An emergency stop button has to sit recessed behind a robot's curved front, so that the bumper touches first and yet a hand can still grip the button to release it. The front is 1.5 mm sheet of 345 mm outer radius with a 37 mm opening; from the opening's centre, M4 screws pass through it 13 mm above and below, at 5.2 degrees to either side round the curve. The button needs a 22.3 mm panel hole, its 33 mm head stands 39 mm above the panel and travels 6 mm, and the bumper's tip is 39 mm ahead of the front. Expect palm blows of 150 N. The robot has one at each end, so 400 a year.

Depth decides this part. The panel's face is set 20 mm behind the front's outer skin. The head then stands out 19 mm, or 13 when latched, enough for fingers to twist it, and stays 20 mm behind the bumper's tip.

The shape is a top hat of 1.5 mm DC01 with four folds, 42 mm tall: two feet, two walls and the panel. The walls are 39 mm apart, so the 33 mm head has 3 mm on each side.

The feet are angled by 5.2° to lie against the curved sheet. Each has two holes for M4 clinch nuts, because no spanner reaches behind once the button is in.

A blow of 150 N on the 39 mm panel gives about 150 × 39 / 8 = 730 N mm, or about 100 MPa where the panel hole leaves 20 mm of sheet. The bracket is powder coated black.

The model, in build123d:

```python
"""Stop bracket. The origin is the robot's middle, level with the opening's centre, which lies at y = -385 on the front's outer skin; z is up."""

import math
from build123d import *

SKIN = 1.5
NOSE_R, NOSE_Y = 345, 40  # radius of both ends; its centre's distance from the middle
STOP_HOLE = 37
STOP_SCREW_ANGLE = 5.2
STOP_SCREW_PITCH = 26
STOP_PANEL_Y = 365  # latched, the head still stands out 13 for fingers to twist it
CLINCH = {3: (4.2, 6.3, 1.5), 4: (5.4, 7.9, 2), 5: (6.4, 8.7, 2), 6: (8.7, 11, 4)}  # shank, body, height
SIDES = (1, -1)


def sin(a): return math.sin(math.radians(a))


def cos(a): return math.cos(math.radians(a))


def tan(a): return math.tan(math.radians(a))


def on_nose(angle, z=0, r=NOSE_R):
    """The plane that touches the nose at this angle from straight ahead: x round the nose, y up, z outward."""
    return Plane((r * sin(angle), -NOSE_Y - r * cos(angle), z), (cos(angle), sin(angle), 0), (sin(angle), -cos(angle), 0))


def strip(points, t, radii=None):
    """Section of a bent sheet that lies to the left of a line through points; inside radius t unless given."""
    pts = [Vector(*p) for p in points]
    ways = [(b - a).normalized() for a, b in zip(pts, pts[1:])]
    lefts = [Vector(-w.Y, w.X) for w in ways]
    edges = []
    for off in (0, t):
        here = pts[0] + lefts[0] * off
        for k, (a, b) in enumerate(zip(ways, ways[1:])):
            turn = math.degrees(math.atan2(a.cross(b).Z, a.dot(b)))
            inside = radii[k] if radii else t
            r = inside + t if turn > 0 else -inside
            centre = pts[k + 1] - a * (r * tan(turn / 2)) + lefts[k] * r
            start, middle, end = (centre - n * (r - off) for n in (lefts[k], (lefts[k] + lefts[k + 1]).normalized(), lefts[k + 1]))
            edges += [Edge.make_line(here, start), Edge.make_three_point_arc(start, middle, end)]
            here = end
        edges.append(Edge.make_line(here, pts[-1] + lefts[-1] * off))
    edges += [Edge.make_line(pts[k], pts[k] + lefts[k] * t) for k in (0, -1)]
    return facing_up(Face(Wire(edges)))


def facing_up(face):
    return face if face.normal_at().Z > 0 else -face


def bore(d, spots, plane=Plane.XY, depth=None):
    """Plain holes at spots on a plane: through all, or so deep behind it."""
    tools = [Solid.make_cylinder(d / 2, depth + 1 if depth else 2000, Plane(plane.from_local_coords((x, y, -(depth or 1000))), z_dir=plane.z_dir)) for x, y in spots]
    add(tools, mode=Mode.SUBTRACT)


STOP_FOOT_R = NOSE_R - SKIN - 0.15

foot, wall = on_nose(STOP_SCREW_ANGLE, 0, STOP_FOOT_R), STOP_HOLE / 2 + 1
half = [tuple(foot.from_local_coords((u, 0, 0)))[:2] for u in (8, (wall - foot.origin.X) / cos(STOP_SCREW_ANGLE))] + [(wall, -STOP_PANEL_Y)]
with BuildPart() as bracket:
    extrude(strip([(-x, y) for x, y in half] + half[::-1], SKIN), STOP_SCREW_PITCH / 2 + 8, both=True)
    bore(22.3, [(0, 0)], Plane.XZ)  # IEC 60947-5-1 panel hole
    for s in SIDES:
        bore(CLINCH[4][0], [(0, k * STOP_SCREW_PITCH / 2) for k in SIDES], on_nose(s * STOP_SCREW_ANGLE, 0, STOP_FOOT_R), 3)

result = bracket.part
```
